- Stands in front of an air piston, passes its thrust to the rod, and closes the air's main way out near the end of the stroke.
- Datum: the piston's front face, forwards positive.
- Rod: an 11.97 mm tail inside the part; a 15.975 mm shoulder at 28 mm.
- Piston: a flat face with a 12.6 mm opening.
- Bumper: a rubber ring 3 mm thick with a 17 mm hole, lying on the piston; this part must keep it there.
- Cap: a lip seal for a 20 mm shaft, free lip 19.2 mm, in a 21 mm throat. At the end of the stroke the lip is at 6.5 mm and the pocket's floor at 30 mm.
- Braking must last at least 16 mm.
- Loads: 9 kN of clamping plus 1,257 N of thrust. Speed 0.5 m/s.
- One per cylinder, 8,000 a year.

Shoulder and piston fix the length at 28 mm; the outside is what I can shape. The body is 20 mm for the lip seal. At the front it tapers to 17 mm over 3 mm, so it enters the 19.2 mm lip without cutting it. Full diameter ends at 25 mm, which gives 25 - 6.5 = 18.5 mm of braking. The nose stops 2 mm from the pocket's floor, room for the bumper to give.

Next to the piston a neck, 17 mm in diameter and 3 mm long, takes the bumper. The body overhangs it by 1.5 mm all round, so the rubber is caught without glue.

The bore is 12 mm with 0.5 mm chamfers. That leaves a contact ring of 13 to 15.975 mm on the rod's shoulder, or 68 mm². It carries (9,000 + 1,257) / 68 = 151 N/mm². Aluminium 6061-T6 bears that and keeps the moving mass low. The sleeve is turned and reamed from bar.

CAD program (CadQuery, mm):

```python
"""Cushion sleeve."""

import cadquery as cq

BUMPER_THICK = 3
NECK = 17
TAIL = 12
PLUNGER, PLUNGER_LENGTH, PLUNGER_NOSE, SLEEVE_CHAMFER = 20, 28, (17, 3), 0.5


def plunger():
    """The outside of the sleeve; z = 0 bears on the piston, and the neck holds the bumper."""
    return (
        cq.Workplane("XZ")
        .polyline([
            (0, 0),
            (NECK / 2, 0),
            (NECK / 2, BUMPER_THICK),
            (PLUNGER / 2, BUMPER_THICK),
            (PLUNGER / 2, PLUNGER_LENGTH - PLUNGER_NOSE[1]),
            (PLUNGER_NOSE[0] / 2, PLUNGER_LENGTH),
            (0, PLUNGER_LENGTH),
        ])
        .close()
        .revolve(360, (0, 0), (0, 1))
    )


sleeve = (
    plunger()
    .cut(cq.Workplane("XY").circle(TAIL / 2).extrude(PLUNGER_LENGTH))
    .edges("%CIRCLE")
    .edges(cq.selectors.RadiusNthSelector(0))
    .chamfer(SLEEVE_CHAMFER)
)

result = sleeve
```
